One side of a small gantry rests on this leg, 20 of which are needed yearly. The gantry catches a swinging plate. Datum: the leg's lower back edge, at the middle of its thickness; x forward, y toward the leg's outer face, z up, mm.

Below is a foot, 80 long, with M6 screws from beneath at x 10, 40 and 70, and a hole and a slot for 6 mm dowels at x 22 and 58. Above, at z 338, lies the bridge, with M6 screws from the top at x 10, 40 and 70 and a 6 mm dowel at x 25. A cross web, 16 thick, meets the inner face along the back edge; its M6 threads are at x 8, z 314, 289 and 264. A lead and a tube run down the outer face and need holding near z 150.

The plate lands 174 in front of the back edge. At worst it lands on this side only, and the leg takes 98 N.

The landing load of 98 N acts 144 mm in front of the middle of the leg's waist and bends it with 14.1 N m. On a section of 60 × 16 mm that is 14100/9600 = 1.5 MPa, so the joints set the sizes, not strength.

Both ends are 80 mm long to reach the screws at 70 mm. Between them the leg narrows to 60 mm, with 8 mm fillets. A thickness of 16 mm leaves 5 mm on each side of the M6 threads in the ends.

The web's screws go in from the outer face. Their heads are sunk 6.5 mm, which leaves 9.5 mm of metal under them. An M4 thread at x 30, z 150 takes a clamp for lead and tube.

The leg is milled from 6061 plate: outline and counterbores from the outer face, then both ends are tapped and reamed. The dowels are pressed into the leg. It is anodised.

The part in CadQuery (millimetres):

```python
"""Far leg."""

import cadquery as cq

METRIC = {4: {"pitch": 0.7},
          6: {"pitch": 1, "clearance": 6.6, "counterbore": 11, "counterbore_depth": 6.5}}  # ISO 4762, ISO 273
RUN_OUT = 2  # pitches of core hole under a blind thread
REAM_STOCK, REAM_RUN_OUT = 0.2, 0.5  # a reamed hole's drill is so much smaller, and goes so much deeper
DOWEL_LEAD_IN = 0.3
PRESS = 0.02  # a dowel's hole is reamed so much under size in the piece that keeps it, and H7 in the other
DOWEL_D = 6
DOWEL_DEPTH = 8.5
ALU_TAP = 14
CLAMP_TAP = 10


def tapped(part, d, points, depth):
    pitch = METRIC[d]["pitch"]
    return (part.pushPoints(points).hole(d, depth)
            .pushPoints(points).hole(d - pitch, depth + RUN_OUT * pitch))


def reamed(part, d, points, depth):
    return (part.pushPoints(points).cskHole(d, d + 2 * DOWEL_LEAD_IN, 90, depth)
            .pushPoints(points).hole(d - REAM_STOCK, depth + REAM_RUN_OUT))


def pair(pitch, middle=0):
    return (middle - pitch / 2, middle + pitch / 2)


FOOT = 80
LEG_T, LEG_WAIST, LEG_H, LEG_HEEL, LEG_SHOULDER, LEG_FILLET, LEG_CHAMFER = 16, 60, 338, 41, 43, 8, 5
LEG_BOLTS = [(x, 0) for x in (10, 40, 70)]  # in the bridge; the same under the feet
LEG_DOWELS, LEG_TOP_DOWEL = [(x, 0) for x in pair(36, FOOT / 2)], (25, 0)
WEB_SIDE_BOLTS = (24, 49, 74)
LEG_CLAMP = (150, 30)  # z, x
LEG_WEB_SCREWS = [(LEG_H - z, LEG_T / 2) for z in WEB_SIDE_BOLTS]  # z, x

BOTTOM = cq.Workplane(cq.Plane(origin=(0, 0, 0), xDir=(1, 0, 0), normal=(0, 0, -1)))
TOP = cq.Workplane("XY", origin=(0, 0, LEG_H))
FAR = cq.Workplane("ZX", origin=(0, LEG_T / 2, 0))

shoulder = LEG_H - LEG_SHOULDER
leg = (
    cq.Workplane("XZ")
    .polyline([(0, 0), (FOOT, 0), (FOOT, LEG_HEEL - LEG_CHAMFER), (FOOT - LEG_CHAMFER, LEG_HEEL), (LEG_WAIST, LEG_HEEL),
               (LEG_WAIST, shoulder), (FOOT, shoulder), (FOOT, LEG_H), (0, LEG_H)])
    .close()
    .extrude(LEG_T / 2, both=True)
    .edges("|Y")
    .edges(cq.selectors.BoxSelector((LEG_WAIST - 1, -LEG_T, LEG_HEEL - 1), (LEG_WAIST + 1, LEG_T, shoulder + 1)))
    .fillet(LEG_FILLET)
)

screw = METRIC[6]
leg = (
    leg.copyWorkplane(FAR)
    .pushPoints(LEG_WEB_SCREWS)
    .cboreHole(screw["clearance"], screw["counterbore"], screw["counterbore_depth"])
)
leg = tapped(leg.copyWorkplane(BOTTOM), 6, LEG_BOLTS, ALU_TAP)
leg = tapped(leg.copyWorkplane(TOP), 6, LEG_BOLTS, ALU_TAP)
leg = reamed(leg.copyWorkplane(BOTTOM), DOWEL_D - PRESS, LEG_DOWELS, DOWEL_DEPTH)
leg = reamed(leg.copyWorkplane(TOP), DOWEL_D - PRESS, [LEG_TOP_DOWEL], DOWEL_DEPTH)
leg = tapped(leg.copyWorkplane(FAR), 4, [LEG_CLAMP], CLAMP_TAP)

result = leg
```
